- Keeps the body of a shaft encoder from turning, yet lets it follow the shaft's small wobble and end movement.
- Datum: the flat deck below the encoder, on the shaft's axis.
- Deck: two M3 threads at (0, ±26). The free floor is a 63 mm circle, and a plug header's nearest corner stands at (-12.8, -23.5).
- Encoder: two M2.5 threads at (±13, 0), in pads 6 mm across whose faces lie 4.6 mm above the deck. Its 14 mm hub turns in the middle.
- At assembly the body must be turned a few degrees to match the motor's poles, then locked.
- About 100 °C, continuous small flexing at up to 5,000 rpm; 20,000 a year.

It must be stiff about the axis and soft along it. A thin flat strip does both: 0.3 mm of stainless spring steel 301 bends easily out of its plane, while its 12 mm width resists turning.

A 32 x 24 mm plate takes the encoder's screws, and two legs step down 4.3 mm to feet on the deck. The encoder's screws lie at right angles to the feet, so the metal between them is free to flex. Bends have a 1.8 mm inside radius, six times the thickness.

A 17 mm hole clears the hub by 1.5 mm all round. The feet have slots of 7 x 3.4 mm, which let the body turn about 4° each way before the M3 screws are tightened. The toes end 30 mm from the axis, inside the free floor.

One progressive die cuts and bends it.

The model, in OpenSCAD:

```openscad
// Tether. Stiff about the axis and soft along it: the feet are screwed to the deck, the plate to the encoder.

$fn = 96;
eps = 0.01;

DECK_SCREW_R = 26;
TETHER_T = 0.3;
TETHER_H = 4.6;
TETHER_R = 1.8;  // inside the bends
TETHER_PLATE = [32, 24];
TETHER_LEG = [12, 20, 30];  // width, and distances of the upright and the toe from the axis
TETHER_HOLE = 17;
TETHER_SLOT = [7, 3.4];  // lets the encoder be turned to the poles
ENCODER_SCREW_R = 13;

width = TETHER_LEG[0];
upright = TETHER_LEG[1];
toe = TETHER_LEG[2];

top = TETHER_H - TETHER_T / 2;
foot = TETHER_T / 2;
bend = TETHER_R + TETHER_T / 2;  // to the middle of the sheet
corner = 2;

function arc(x, y, r, from, to, steps = $fn / 4) =
    [for (i = [0 : steps])
        let (a = from + (to - from) * i / steps)
        [x + r * cos(a), y + r * sin(a)]];

// One face of the sheet, d above its middle, from the axis to the toe
function face(d) = concat(
    [[-eps, top + d]],
    arc(upright - bend, top - bend, bend + d, 90, 0),
    arc(upright + bend, foot + bend, bend - d, 180, 270),
    [[toe + eps, foot + d]]
);

module half_profile() {
    lower = face(-TETHER_T / 2);
    polygon(concat(
        face(TETHER_T / 2),
        [for (i = [len(lower) - 1 : -1 : 0]) lower[i]]
    ));
}

module sheet() {
    rotate([90, 0, 90])
        linear_extrude(TETHER_PLATE[0] + 2 * eps, center = true) {
            half_profile();
            mirror([1, 0]) half_profile();
        }
}

module slot(size) {
    hull()
        for (side = [-1, 1])
            translate([side * (size[0] - size[1]) / 2, 0])
                circle(d = size[1]);
}

module plan() {
    difference() {
        // rounds the outer and the inner corners
        offset(r = -corner) offset(r = 2 * corner) offset(delta = -corner)
            union() {
                square(TETHER_PLATE, center = true);
                square([width, 2 * toe], center = true);
            }
        circle(d = TETHER_HOLE);
        for (side = [-1, 1]) {
            translate([side * ENCODER_SCREW_R, 0])
                circle(d = 2.7);  // for M2.5
            translate([0, side * DECK_SCREW_R])
                slot(TETHER_SLOT);
        }
    }
}

intersection() {
    sheet();
    translate([0, 0, -eps])
        linear_extrude(TETHER_H + 2 * eps)
            plan();
}
```
